Cover for the flexing wrist of a prosthetic hand: it keeps fingers, cuffs and dirt out of the joint. Datum: centre of the wrist's bottom face, Z up, X along the flexion axis, in mm.
- Below, it holds on a rigid rim, Ø44 from z 1.2 to 3.3, with a Ø41 rebate under it.
- Above is a flange, x −22.9 to 26.4, y ±17.4, underside at z 25. It tilts ±40° about an axis at z 17 and must not be held back.
- A tab hangs 1 mm below the flange at x 11 to 15, on the palm side.
- Lock buttons, z 1.5 to 11, reach x −21.3 or +21.3 in turn. The wearer works them through the cover.
- It meets sweat and skin, and must come off for service without tools.
- 120 a year; only small hand-loaded moulds are available.

The cover has to fold with every bend and let a button be felt through it, so it is a soft boot of silicone, with a wall of 1.2 mm over the buttons. Silicone also stands sweat and skin contact.

It holds by its own stretch. The grip is moulded at Ø43.2 for the Ø44 rim, about 2 % of strain, and an inward lip 1.2 mm high lies in the rebate so that it can't ride up. A thicker band, Ø47.6 outside, stiffens this lower edge.

The top edge is held on the flange. Left free, it would let fingers, cuffs and dirt into a bent wrist: at 40° the gap would be 13 mm, and the flange could pinch a finger as it comes back. So a bead inside the edge sits in a groove round the flange's 2 mm edge, and still peels out by hand. The flange doesn't have this groove yet, and the boot stays shut only with it. It is asked of the flange's designer: 1 mm wide and 0.7 mm deep, halfway up the edge. A driver hole in the flange ends 1.2 mm from that edge, so the groove can't be much deeper.

The top edge is moulded 0.4 mm a side too small, but stretch presses only on the flange's corners, and not on its straight sides. The bead is therefore about 1.2 mm wide, and wedges in the groove. It is only 0.6 mm deep, because rubber that is squeezed narrower grows longer.

The wall must not hold the flange back. On the side that rises, it has to reach 34 mm from the band to the flange at 40°, and a plain wall would be 22 mm long. Three outward folds make it 35 mm, with 13 mm to spare when the wrist is straight. Their flanks are 0.7 to 1 mm thick, so on the other side they fold flat to about 5 mm, where the flange leaves 7 mm. The lowest fold runs out toward the lock buttons and leaves the wall plain over them. The upper two lie above the buttons and go all round, shallower at the sides, since the flange's corners rise too. The wall leaves the flange's edge outward, and so passes outside the tab.

It is moulded over a core. The lip, the bead and the folds are undercuts, but silicone stretches off them: the top opening grows by about 15 % as it passes the core's widest fold. So the core can be one solid piece and the tool stays small. The outer mould parts into a palm half and a back half.

The part in CadQuery (millimetres):

```python
"""Wrist sleeve. A soft boot: it grips the base's floor and the flange's edge, folds as the wrist flexes, and the lock is pushed through it.
Zero is 27 mm above the wrist's bottom face, so z here is the brief's less 27; the palm side is toward -Y."""

import math
import cadquery as cq

SLIP = 0.1
BASE_R = 22
BASE_Z = (-27, -23.7)
REBATE = (20.5, 1.2)
SLEEVE_WALL, FOLD_WALL = 1.2, 1.5  # along X, over the buttons, and along Y; square to a fold's flank it is thinner
SLEEVE_BAND_R, SLEEVE_BAND_TOP, SLEEVE_STRETCH = 23.8, -23.4, 0.4
# From inside the band over three folds to the flange's underside; the lowest fold leaves the wall plain over the buttons
# Rows are (z, x0, x1, y0, y1, n)
SLEEVE_ROWS = [(-23.9, -22.7, 22.7, -23, 23, 2), (-23.2, -23.4, 23.4, -23.4, 23.4, 2),
               (-20.3, -23.7, 23.8, -26.8, 26.8, 2.7), (-19.5, -23.7, 23.8, -26.8, 26.8, 2.7), (-16.6, -24, 24.3, -21.8, 21.8, 2.2), (-15.8, -24, 24.3, -21.8, 21.8, 2.2),
               (-12.9, -26, 27, -25.4, 25.4, 2.6), (-12.1, -26, 27, -25.4, 25.4, 2.6), (-9.2, -23.8, 25.4, -20.2, 20.2, 2.6), (-8.4, -23.8, 25.4, -20.2, 20.2, 2.6),
               (-5.5, -26, 28.6, -23.5, 23.5, 3), (-4.7, -26, 28.6, -23.5, 23.5, 3), (-2, -23.7, 27.2, -18.5, 18.5, 3.9)]
SLEEVE_BEAD = [(-1.65, 0), (-1.55, 0.6), (-0.45, 0.6), (-0.35, 0), (1, 0)]  # height and depth, for a groove 1 wide and 0.7 deep in the flange's edge; the last runs past the top


def turned(*profile):
    """A body of revolution from its (radius, height) profile."""
    return cq.Workplane("XZ").polyline(list(profile)).close().revolve(360, (0, 0, 0), (0, 1, 0))


def section(z, x0, x1, y0, y1, n):
    """The outline across Z at z: x0 to x1 wide at y = 0, y0 to y1 deep. n: 2 an ellipse, 3 full, 6 nearly square."""
    x, half, edges = (x0 + x1) / 2, (x1 - x0) / 2, []
    for high in (y1, y0):
        fine = [(x + half, 0)]
        for k in range(1, 400):
            c, s = math.cos(k * math.pi / 400), math.sin(k * math.pi / 400)
            fine.append((x + half * math.copysign(abs(c) ** (2 / n), c), high * s ** (2 / n)))
        fine.append((x - half, 0))

        run = [0]
        for a, b in zip(fine, fine[1:]):
            run.append(run[-1] + math.dist(a, b))

        # Twelve equal steps along the curve
        step = run[-1] / 12
        points, i = [fine[0]], 0
        for k in range(1, 12):
            while run[i + 1] <= k * step:
                i += 1
            t = (k * step - run[i]) / (run[i + 1] - run[i])
            (ax, ay), (bx, by) = fine[i], fine[i + 1]
            points.append((ax + (bx - ax) * t, ay + (by - ay) * t))
        points.append(fine[-1])

        way = math.copysign(step, high)
        edges.append(cq.Edge.makeSpline(
            [cq.Vector(px, py, z) for px, py in points],
            tangents=[cq.Vector(0, way, 0), cq.Vector(0, -way, 0)],
            parameters=[float(k) for k in range(13)],
            scale=False,
        ))
    return cq.Wire.assembleEdges(edges)


def sleeve_skin(edge, x_wall=0, y_wall=0):
    """A solid that runs straight from row to row, so that each fold keeps its depth, and on through the edge's (height, depth). With walls: the room inside."""
    _, x0, x1, y0, y1, n = SLEEVE_ROWS[-1]
    rows = [*SLEEVE_ROWS, *[(z, x0 + depth, x1 - depth, y0 + depth, y1 - depth, n) for z, depth in edge]]
    wires = [section(z, x0 + x_wall, x1 - x_wall, y0 + y_wall, y1 - y_wall, n) for z, x0, x1, y0, y1, n in rows]
    return cq.Workplane(obj=cq.Solid.makeLoft(wires, True))


def sleeve_outside():
    """Ends level with the flange's top."""
    low, r = BASE_Z[0], SLEEVE_BAND_R
    band = turned((0, low), (r - 0.5, low), (r, low + 0.5), (r, SLEEVE_BAND_TOP - 0.8), (r - 0.8, SLEEVE_BAND_TOP), (0, SLEEVE_BAND_TOP))
    return sleeve_skin([(0, 0)]).union(band)


def sleeve_inside():
    """Narrower than the base's rim and the flange. A lip lies in the base's rebate, and a bead in the flange's groove."""
    low, lip, grip = BASE_Z[0], REBATE[0] + SLIP, BASE_R - SLEEVE_STRETCH
    floor = turned((0, low), (lip, low), (lip, low + REBATE[1]), (grip, low + REBATE[1]), (grip, SLEEVE_BAND_TOP), (0, SLEEVE_BAND_TOP))
    return sleeve_skin(SLEEVE_BEAD, SLEEVE_WALL, FOLD_WALL).union(floor)


result = sleeve_outside().cut(sleeve_inside())
```
